At the end of a toy robot's kicking arm goes a paddle that meets a 2 g ball and should gather it toward the robot's middle. The datum is the centre of the arm's end face, which is 3.6 mm high and 2.2 mm wide, with forward along the arm.

From the face's lower edge a stiff tenon projects, 2.2 wide, 1.2 high and 2.4 long. Above it, centred across the face, is a springy hook, 0.8 thick and 4.4 long, with a 0.45 mm barb toward the robot's middle. The hook runs down from the level of the face's upper edge: it is 1.9 high as far as 2.9 mm out, and 2.6 high beyond, where it reaches down past the tenon's end. The barb's catching face is 3.6 mm out and raked 10°. The hook must bend outboard to enter.

At the bottom of the swing the arm points 2° below level and the floor is 5 mm below the datum; stay 1.5 mm clear of it. An opponent may hit the outer end with 4 N, 2 mm in from its tip. The paddle is pushed on by hand and must not come off in play. 50,000 a year, in moulds without slides if possible.

To gather the ball, the paddle reaches 10.2 mm outboard and only 2.4 mm inboard, and its front curves forward from 3.9 mm at the inner end to 5.5 mm at the outer end. It extends 2.8 mm below the datum, which leaves about 2.2 mm above the floor at the bottom of the swing.

The tenon's socket has 0.03 mm of play on each side, so it takes the twist of an outer blow, 4 N × 8.2 mm = 33 N mm. The hook has its own slot, with room outboard to bend. Its barb drops behind a ledge 3.4 mm in, raked like the barb, so a pull tightens the hold.

A window in the front opens onto that ledge. The mould's front half can therefore form it without a slide, and the arm's end shows there.

ABS is tough and moulds cleanly. The blade is cored from behind, down to a 1.1 mm front wall at its thinnest, so the face doesn't sink.

The model, in CadQuery:

```python
"""Left paddle. The origin is the centre of the arm's end face, SHIN_H high; x runs outward, y up and z forward along the arm."""

import math
import cadquery as cq

DRAFT = 0.5
ARM_T = 2.2
SHIN_H = 3.6
PADDLE_IN, PADDLE_PEAK, PADDLE_OUT = -2.4, 2.4, 10.2
PADDLE_LOW, PADDLE_HIGH, PADDLE_TOE = -2.8, 3.3, 0.4
PADDLE_HEEL_T, PADDLE_PEAK_T, PADDLE_TOE_T, PADDLE_SWEEP = 3.9, 4.7, 5.5, 2
HOOK_H = 2.6
HOOK_T = 0.8
WINDOW_SILL = 3.6
TENON_H = 1.2
TENON_L = 2.4
SNUG = 0.03
BARB_AT, BARB_H, BARB_PLAY, BARB_RAKE = 3.6, 0.45, 0.2, 10


def tan(angle):
    return math.tan(math.radians(angle))


def slab(x0, x1, y0, y1, root, tip, draft=DRAFT):
    """A rib or pocket along z, at size at its root and drafted toward its tip."""
    lean = abs(tip - root) * tan(draft)
    width, height = abs(x1 - x0), abs(y1 - y0)
    return (
        cq.Workplane("XY", origin=((x0 + x1) / 2, (y0 + y1) / 2, root))
        .rect(width, height)
        .workplane(offset=tip - root)
        .rect(width - 2 * lean, height - 2 * lean)
        .loft(ruled=True)
    )


def paddle_socket():
    """What the arm's tenon and hook take, with room for the hook to bend"""
    half, edge = ARM_T / 2 + SNUG, SHIN_H / 2 + SNUG
    tenon = slab(-half, half, -edge, TENON_H + 2 * SNUG - edge, 0, TENON_L + SNUG, 0)
    hook = slab(-HOOK_T / 2 - SNUG, half + 0.2, edge - HOOK_H - 0.15, edge + SNUG, 0, BARB_AT - BARB_PLAY)
    return tenon.union(hook)


def paddle_pocket():
    """Cores the blade from behind"""
    return (
        cq.Workplane("XY")
        .polyline([
            (PADDLE_PEAK, PADDLE_LOW + 1),
            (PADDLE_OUT - 1, PADDLE_LOW + 1),
            (PADDLE_OUT - 1, PADDLE_TOE - 0.7),
            (PADDLE_PEAK, PADDLE_HIGH - 1.1),
        ])
        .close()
        .extrude(PADDLE_PEAK_T - 1.1, taper=1)
    )


front = (
    cq.Sketch()
    .polygon([
        (PADDLE_IN, PADDLE_LOW),
        (PADDLE_OUT, PADDLE_LOW),
        (PADDLE_OUT, PADDLE_TOE),
        (PADDLE_PEAK, PADDLE_HIGH),
        (PADDLE_IN, PADDLE_HIGH),
        (PADDLE_IN, PADDLE_LOW),
    ])
    .vertices(cq.selectors.NearestToPointSelector((PADDLE_PEAK, PADDLE_HIGH, 0)))
    .fillet(3)
    .reset()
    .vertices(">X")
    .fillet(0.6)
    .reset()
)

heel, toe = PADDLE_IN - 0.1, PADDLE_OUT + 0.1
profile = (
    cq.Workplane("XZ")
    .moveTo(heel, PADDLE_HEEL_T)
    .lineTo(heel, 0)
    .lineTo(PADDLE_PEAK, 0)
    .lineTo(toe, PADDLE_SWEEP)
    .lineTo(toe, PADDLE_TOE_T)
    .threePointArc((PADDLE_PEAK, PADDLE_PEAK_T), (heel, PADDLE_HEEL_T))
    .close()
    .extrude(5, both=True)
)

paddle = (
    cq.Workplane("XY")
    .placeSketch(front)
    .extrude(PADDLE_TOE_T + 0.5, taper=1)
    .intersect(profile)
    .faces(">Z")
    .edges()
    .fillet(0.35)
    .cut(paddle_socket())
    .cut(paddle_pocket())
)

# The window, with a notch in its inner wall
low, high, ledge = SHIN_H / 2 - HOOK_H - 0.3, SHIN_H / 2 + 0.35, BARB_AT - BARB_PLAY
paddle = paddle.cut(slab(-ARM_T / 2 - 0.2, 1.8, low, high, PADDLE_TOE_T, ledge, 1))
paddle = paddle.cut(slab(PADDLE_IN - 1, 0, low, high, PADDLE_TOE_T, WINDOW_SILL, 1))

# Its floor is raked like the barb that catches on it
lip, run = -HOOK_T / 2 - SNUG, BARB_H + 0.3
rake = (
    cq.Workplane("XZ")
    .workplane(offset=-(low + high) / 2)
    .polyline([(lip, ledge), (lip - run, ledge), (lip - run, ledge - run * tan(BARB_RAKE))])
    .close()
    .extrude((high - low) / 2 - 0.1, both=True)
)

result = paddle.cut(rake)
```
